- Carries the idler post of a toothed belt and lets a fitter tighten the belt. Three per machine, 1,200 a year.
- Datum: the idler's axis, and the back face of an 8 mm aluminium wall on which the part lies.
- The post has a ground stub 8.03 in diameter and 8 long behind the wall. It must stand square.
- The wall has two M4 threads, 22 and 36 from the datum toward the motor. Their washers are 9 across.
- The idler must move 1.5 away from the motor to tighten, and 5.5 toward it to lay the belt on.
- The belt's middle runs 18 in front of the wall's back face. It pulls toward the motor with 110 N at rest and 510 N at worst.
- A frame member stands 52.5 from the datum on the motor side.
- Indoors, set with hand tools.

The post must slide without leaning, so I use a flat plate 20 wide and 8 thick, the full length of the stub. It is milled from 6061 bar. The bore is reamed to 8.00, a press fit of 0.03.

Both M4 screws pass through slots that allow 5.5 one way and 1.5 the other. Slacked off, the plate's end reaches 44 + 5.5 = 49.5, clear of the member at 52.5.

A lug stands on the plate with an M4 thread along the travel, 11.2 above the wall. A jack screw in it pushes against the head of the nearer clamping screw and so sets the tension. Then both screws lock the plate: at 2,000 N each and a friction of 0.15 they hold 600 N, more than the 510 N at worst.

The lug runs from 5 to 12. It ends there because the washer's edge, at 17.5, comes 5.5 closer when the belt is slack. That leaves 7 mm of thread.

CAD program (CadQuery, mm):

```python
"""Tensioner."""

import cadquery as cq

TENSIONER_T = 8
TENSIONER_W = 20
TENSIONER_SCREW_U = (22, 36)
JACK_W = 11.2
TAKE_UP, SLACK_OFF = 1.5, 5.5  # slacked off, the idler gives 11 of belt; 9.5 lift its teeth over a flange
POST_STUB = 8

CLEARANCE = {3: 3.4, 4: 4.5, 5: 5.5, 6: 6.6, 8: 9}
WASHERS = {3: (3.2, 7, 0.5), 4: (4.3, 9, 0.8)}  # ISO 7089


def block(xs, ys, zs):
    """A box between limits."""
    return cq.Workplane("XY", origin=(xs[0], ys[0], zs[0])).box(
        xs[1] - xs[0], ys[1] - ys[0], zs[1] - zs[0], centered=False
    )


def half(span):
    return -span / 2, span / 2


def seat(d, depth, lead=0.4):
    """A bore that something fits, with a lead-in at its mouth."""
    return (
        cq.Workplane("XZ")
        .polyline([(0, 0), (d / 2 + lead, 0), (d / 2, lead), (d / 2, depth), (0, depth)])
        .close()
        .revolve(360, (0, 0), (0, 1))
    )


lug = (POST_STUB / 2 + 1, TENSIONER_SCREW_U[0] - WASHERS[4][1] / 2 - SLACK_OFF)

slots = (
    cq.Workplane("XY")
    .pushPoints([(u + (TAKE_UP - SLACK_OFF) / 2, 0) for u in TENSIONER_SCREW_U])
    .slot2D(TAKE_UP + SLACK_OFF + CLEARANCE[4], CLEARANCE[4])
    .extrude(TENSIONER_T)
)
jack_hole = (
    cq.Workplane("YZ", origin=(lug[0], 0, JACK_W))
    .circle(4 / 2)
    .extrude(lug[1] - lug[0])
)

tensioner = (
    block((-9, TENSIONER_SCREW_U[1] + 8), half(TENSIONER_W), (0, TENSIONER_T))
    .edges("|Z")
    .fillet(2)
    .cut(slots)
    .union(block(lug, half(TENSIONER_W), (TENSIONER_T, JACK_W + 3.8)))
    .cut(jack_hole)
    .cut(seat(POST_STUB, TENSIONER_T))
)

result = tensioner
```
